Please design the right-hand bracket that carries a 4 kg KVM switch in a rack console's rail. We need 20,000 a year, cheaply.

Distance x runs forward from the captive screw's shoulder.

- Switch: M4 holes on the centreline at x = 15, 28, 55.5, 86, 123.5 and 152.5, countersunk 6 mm. The screws have 90 degree heads, 8 mm across.
- Captive screw: plain 6.8 mm hole on the centreline, 10 mm out from the switch. Its rolled foot is 0.8 mm high and must end at x = 2.
- Rail: two facing grooves, 21.4 mm between bottoms and 18 mm between lips, open from 2.1 to 3.9 mm out from the switch, starting at x = 14.

It slides in by hand, and carries 20 N down and 50 N rearward at the captive screw. Height: 43.66 mm at most. Dry indoor air; it must conduct to the switch.

The foot's 0.8 mm and its end at x = 2 leave 1.2 mm for the ear, so the whole bracket is 1.2 mm DC01. A flat strip on the switch would miss the grooves, so I joggle up a wing along each edge, 2.4 to 3.6 mm out and 21 mm across both. The free end tapers to 16 mm to find the grooves. Behind x = 11.8 the wings ramp down to a flat neck and a 42 mm ear.

That neck is the weak section: 50 N x 9.4 mm on 5.04 mm³ gives 93 MPa, and DC01 yields from 140.

The holes are 6.3 mm with 8 mm seats, which leaves a 0.35 mm land. The screw's cone runs on into the switch's countersink.

At this volume a progressive die pierces, coins the seats, trims and bends the ear, and a second die forms the wings. 8 µm of zinc protects and conducts.

CAD program (CadQuery, mm):

```python
"""Winged bracket.

x = 0 is the ear's outer face, where the captive screw's shoulder sits. The strip runs
towards -x, so the brief's x is -x here. z = 0 is the face that lies on the switch.
"""

from math import radians, tan
import cadquery as cq

T = 1.2
BEND_R = 0.8
BEND_OUT = BEND_R + T
CORNER_R = 1
EAR_W = 42  # within the 43.66 panel height of EIA-310 1U
EAR_H = 17.5
AXIS_H = 10
EAR_HOLE_D = 6.8  # the panel hole of an M4 flare-in captive screw
HOLES_X = (-152.5, -123.5, -86, -55.5, -28, -15)  # the switch's side holes
HOLE_D = 6.3
SINK_D = 8
WINGED_L = 166
WING_W = 21  # slides in the console's own guides
WING_RISE = 2.4
FLOOR_W = 13
JOGGLE_ANGLE = 60
RAMP_X = -8
RAMP_ANGLE = 35
FORM_R = 1
MARGIN = 10  # the form runs on past the outline
NOSE_W, NOSE_L, NOSE_R = 16, 15, 30
SPREAD_X = (-8.5, -5)
NICK_Y, NICK_W, NICK_H = 14, 4, 0.3
WING_EDGE = [(-WINGED_L, NOSE_W / 2, CORNER_R), (NOSE_L - WINGED_L, WING_W / 2, NOSE_R),
             (SPREAD_X[0], WING_W / 2, CORNER_R), (SPREAD_X[1], EAR_W / 2, CORNER_R)]


def outline():
    """The winged strip's outline with its rounded corners, as a block."""
    edge = [(x, y) for x, y, _ in WING_EDGE] + [(-BEND_OUT, EAR_W / 2)]
    block = (
        cq.Workplane("XY")
        .polyline(edge + [(x, -y) for x, y in reversed(edge)])
        .close()
        .extrude(WING_RISE + 2 * T)
    )
    for x, _, radius in WING_EDGE:
        block = block.edges("|Z").filter(lambda e: abs(e.Center().x - x) < 0.01).fillet(radius)
    return block


def ear():
    """The ear with its bend."""
    return (
        cq.Workplane("XZ")
        .moveTo(-BEND_OUT, 0)
        .radiusArc((0, BEND_OUT), -BEND_OUT)
        .lineTo(0, EAR_H)
        .lineTo(-T, EAR_H)
        .lineTo(-T, BEND_OUT)
        .radiusArc((-BEND_OUT, T), BEND_R)
        .close()
        .extrude(EAR_W / 2, both=True)
        .edges("|X and >Z")
        .fillet(CORNER_R)
    )


def wing_edges(low, high):
    """Selects the edges of the joggle and its ramp between two heights."""
    return cq.selectors.BoxSelector((-WINGED_L, T, low - 0.01), (-T, EAR_W / 2, high + 0.01))


def wing_form(lift):
    """All that lies under the winged strip's lower face (lift 0) or upper face (lift T)."""
    joggle_y = FLOOR_W / 2 - lift * tan(radians(JOGGLE_ANGLE / 2))
    ramp_x = RAMP_X + lift * tan(radians(RAMP_ANGLE / 2))
    far_x, far_y = -WINGED_L - MARGIN, EAR_W / 2 + MARGIN
    sections = []
    for rise in (0, WING_RISE):
        x, y = ramp_x - rise / tan(radians(RAMP_ANGLE)), joggle_y + rise / tan(radians(JOGGLE_ANGLE))
        z = lift + rise
        corners = [(far_x, y, z), (x, y, z), (x, far_y, z), (far_x, far_y, z)]
        sections.append(cq.Wire.makePolygon([cq.Vector(*p) for p in corners], close=True))
    base = cq.Workplane("XY", origin=(far_x, 0, lift - MARGIN)).box(-far_x, far_y, MARGIN, centered=False)
    return (
        cq.Workplane(obj=cq.Solid.makeLoft(sections, True))
        .edges(wing_edges(lift + WING_RISE / 2, lift + WING_RISE))
        .fillet(FORM_R + lift)
        .union(base)
        .edges(wing_edges(lift, lift))
        .fillet(FORM_R + T - lift)
        .mirror("XZ", union=True)
    )


part = (
    outline()
    .intersect(wing_form(T))
    .cut(wing_form(0))
    .copyWorkplane(cq.Workplane("XY", origin=(0, 0, T)))
    .pushPoints([(x, 0) for x in HOLES_X])
    .cskHole(HOLE_D, SINK_D, 90, depth=T)
    .union(ear())
    .copyWorkplane(cq.Workplane("YZ", origin=(0, 0, AXIS_H)))
    .pushPoints([(0, 0)])
    .hole(EAR_HOLE_D, T)
)

# Mismatch notches in the ear's edge
nicks = (
    cq.Workplane("XY", origin=(0, 0, EAR_H))
    .pushPoints([(0, NICK_Y), (0, -NICK_Y)])
    .box(3 * T, NICK_W, 2 * NICK_H)
)

result = part.cut(nicks)
```
